Wine waiters cut the foil under a bottle's lip with this folding blade, opened by thumb with wet hands. It turns on a 3 mm rivet, the datum, in a 1.3 mm gap between steel plates; x runs to the handle's tail, y to its back. Shut, it lies in a slot about 2 mm wide that ends at x = 33. The handle's back is at y = 8.7 at x = 3 and 11.9 at x = 18. A spring lies below the shut blade, its back passing near (7.6, 3.9), (17.3, 8.2) and (29, 8.7), and the edge must clear it. The spring's end, 1.5 mm deep, presses toward the rivet with 40 to 55 N from a direction 40° below x. It must hold the blade shut and also open at 128°, where the blade's heel stops against the bridge that joins the folded arm's two flanks, near (-2.3, -7.8). 100,000 a year.

Foil is thin and tears, so a serrated edge bites better than a plain one. The blade is 1.2 mm strip of 420 stainless, hardened to keep its teeth. The thickness leaves 0.05 mm on each side in the gap.

It is about 34 mm from pivot to tip. Twenty-four teeth, 1 mm apart, are made by raked flutes ground into one face, which cut bevel and teeth together. The point has a plain bevel.

The eye has two flats, 3.3 mm from the pivot on a 3.5 mm round, one for shut and one for open. The shut flat runs on into a kick that rests on the spring and keeps the edge off it. The open flat ends in a step that meets the spring's end.

The spine stands out of the handle and carries a thumb tab nearly 10 mm wide. It is bent 25° sideways while the steel is soft.

The part in FreeCAD (millimetres):

```python
"""Blade. Flat on XY; a row of raked flutes on top makes both the bevel and the teeth, and the point has a plain bevel."""

import math

import FreeCAD as App
import Part
from FreeCAD import Vector

HEAD_SWING = 128  # shared by arm and blade: then the blade's heel meets the bridge
PIVOT_HOLE = 3.1
BLADE_T = 1.2
BLADE_EDGE = [(4.6, 4.5), (17, 9.2), (31.4, 12.2)]
TAB_ROOT = [(21.2, 14.9, 0), (11.6, 13.3, 0)]
BLADE_SPINE = [(31, 13.4, 0.5), (27, 14, 10), (21.4, 14.1, 0.7), *TAB_ROOT, (11.6, 12.5, 0.7), (3, 10.2, 30), (-5, 7.4, 0.7), (-4.1, 5.2, 2)]
TAB_L, TAB_BEND, TAB_ANGLE = 2.2, 2.2, 25
TEETH, TOOTH_START, TOOTH_PITCH, TOOTH_H, TOOTH_RAKE = 24, 2, 1, 0.55, 25
BEVEL_ANGLE, FLUTE_ANGLE, FLUTE_SPAN, POINT_LAND = 26, 35, (-1.3, 4), 0.1
EYE_R, EYE_FLAT, EYE_ANGLE = 3.5, 3.3, -40  # a detent flat for shut and one for open, and where the back spring bears on them
BLADE_KICK, BLADE_STEP = 6, 2  # along those flats: the shut blade lies on the spring, and the open one meets its end
BOW_END_DEPTH = 1.5

X, Z = Vector(1, 0, 0), Vector(0, 0, 1)


def placed(shape, place):
    shape = shape.copy()
    shape.Placement = place * shape.Placement
    return shape


def rounded(corners):
    """A face inside corners (x, y, radius)."""
    points = [Vector(x, y, 0) for x, y, _ in corners]
    bends = []
    for i, (_, _, radius) in enumerate(corners):
        point = points[i]
        if not radius:
            bends.append((point, None, point))
            continue
        back = (points[i - 1] - point).normalize()
        ahead = (points[(i + 1) % len(points)] - point).normalize()
        half = back.getAngle(ahead) / 2
        reach = radius / math.tan(half)
        middle = point + (back + ahead).normalize() * (radius / math.sin(half) - radius)
        bends.append((point + back * reach, middle, point + ahead * reach))
    edges = []
    for i, (start, middle, end) in enumerate(bends):
        edges.append(Part.makeLine(bends[i - 1][2], start))
        if middle is not None:
            edges.append(Part.Arc(start, middle, end).toShape())
    return Part.Face(Part.Wire(edges))


def edge_point(length):
    return EDGE_ARC.valueAt(EDGE_ARC.getParameterByLength(length))


TAB_END, TAB_START = [Vector(*p) for p in TAB_ROOT]
EDGE_ARC = Part.Arc(*[Vector(x, y, 0) for x, y in BLADE_EDGE]).toShape()
TAB = App.Placement((TAB_START + TAB_END) * 0.5, App.Rotation(X, TAB_END - TAB_START))
TAB_W = (TAB_END - TAB_START).Length
EDGE_MIDDLE = EDGE_ARC.getParameterByLength(EDGE_ARC.Length / 2)
BEVEL = App.Rotation(X, EDGE_ARC.tangentAt(EDGE_MIDDLE)) * App.Rotation(Z, -TOOTH_RAKE) * App.Rotation(X, BEVEL_ANGLE)  # y runs up the flutes
FLUTES = [App.Placement(edge_point(TOOTH_START + k * TOOTH_PITCH) + Vector(0, TOOTH_H, 0), BEVEL) for k in range(TEETH)]  # each gullet's root
POINT_START = edge_point(TOOTH_START + (TEETH - 2) * TOOTH_PITCH)
POINT_LINE = EDGE_ARC.valueAt(EDGE_ARC.LastParameter) + EDGE_ARC.tangentAt(EDGE_ARC.LastParameter) - POINT_START  # the edge beyond the teeth


def at_eye(swing, out, along, radius=0):
    """A corner beside the blade's pivot: out toward the back spring and along it, with the blade opened by swing."""
    a = math.radians(EYE_ANGLE - swing)
    return out * math.cos(a) - along * math.sin(a), out * math.sin(a) + along * math.cos(a), radius


def blade_blank():
    land = math.sqrt(EYE_R ** 2 - EYE_FLAT ** 2)
    shut, opened = at_eye(0, EYE_FLAT, -land), at_eye(HEAD_SWING, EYE_FLAT, land)
    step = [at_eye(HEAD_SWING, EYE_FLAT + BOW_END_DEPTH, -BLADE_STEP, 0.5), at_eye(HEAD_SWING, EYE_FLAT, -BLADE_STEP)]
    outline = rounded([shut, at_eye(0, EYE_FLAT, BLADE_KICK, 0.5), (*BLADE_EDGE[0], 0.7), (*BLADE_EDGE[1], 80), (*BLADE_EDGE[2], 0.5), *BLADE_SPINE, *step, opened])
    start, end = Vector(shut[0], shut[1], 0), Vector(opened[0], opened[1], 0)
    eye = Part.Face(Part.Wire([Part.Arc(start, Vector(0, -EYE_R, 0), end).toShape(), Part.makeLine(end, start)]))
    return outline.extrude(Z * BLADE_T).fuse(eye.extrude(Z * BLADE_T))


def tab_blank():
    ellipse = Part.Ellipse(Vector(0, 0, 0), TAB_W / 2, TAB_L)
    upper_half = Part.ArcOfEllipse(ellipse, 0, math.pi).toShape()
    root = Part.makeLine(Vector(-TAB_W / 2, 0, 0), Vector(TAB_W / 2, 0, 0))
    return Part.Face(Part.Wire([upper_half, root])).extrude(Z * BLADE_T)


blade = blade_blank().cut(Part.makeCylinder(PIVOT_HOLE / 2, BLADE_T))

bend_section = Part.Face(Part.makePolygon([
    Vector(-TAB_W / 2, 0, 0),
    Vector(TAB_W / 2, 0, 0),
    Vector(TAB_W / 2, 0, BLADE_T),
    Vector(-TAB_W / 2, 0, BLADE_T),
    Vector(-TAB_W / 2, 0, 0),
]))
bend = bend_section.revolve(Vector(0, 0, -TAB_BEND), Vector(-1, 0, 0), TAB_ANGLE)
tab_place = TAB * App.Placement(Vector(0, 0, 0), App.Rotation(X, -TAB_ANGLE), Vector(0, 0, -TAB_BEND))
blade = blade.fuse(placed(bend, TAB)).fuse(placed(tab_blank(), tab_place))

flute = Part.Face(Part.makePolygon([
    Vector(0, FLUTE_SPAN[1], 0),
    Vector(0, FLUTE_SPAN[1], 3),
    Vector(-3 / math.tan(math.radians(FLUTE_ANGLE)), FLUTE_SPAN[1], 3),
    Vector(0, FLUTE_SPAN[1], 0),
])).extrude(Vector(0, FLUTE_SPAN[0] - FLUTE_SPAN[1], 0))
blade = blade.cut([placed(flute, place) for place in FLUTES])

point_place = App.Placement(POINT_START + Z * POINT_LAND, App.Rotation(X, POINT_LINE) * App.Rotation(X, BEVEL_ANGLE))
point_bevel = Part.makeBox(POINT_LINE.Length, 6, BLADE_T, Vector(0, -3, 0))
blade = blade.cut(placed(point_bevel, point_place))

result = blade.removeSplitter()
Part.show(result)
```
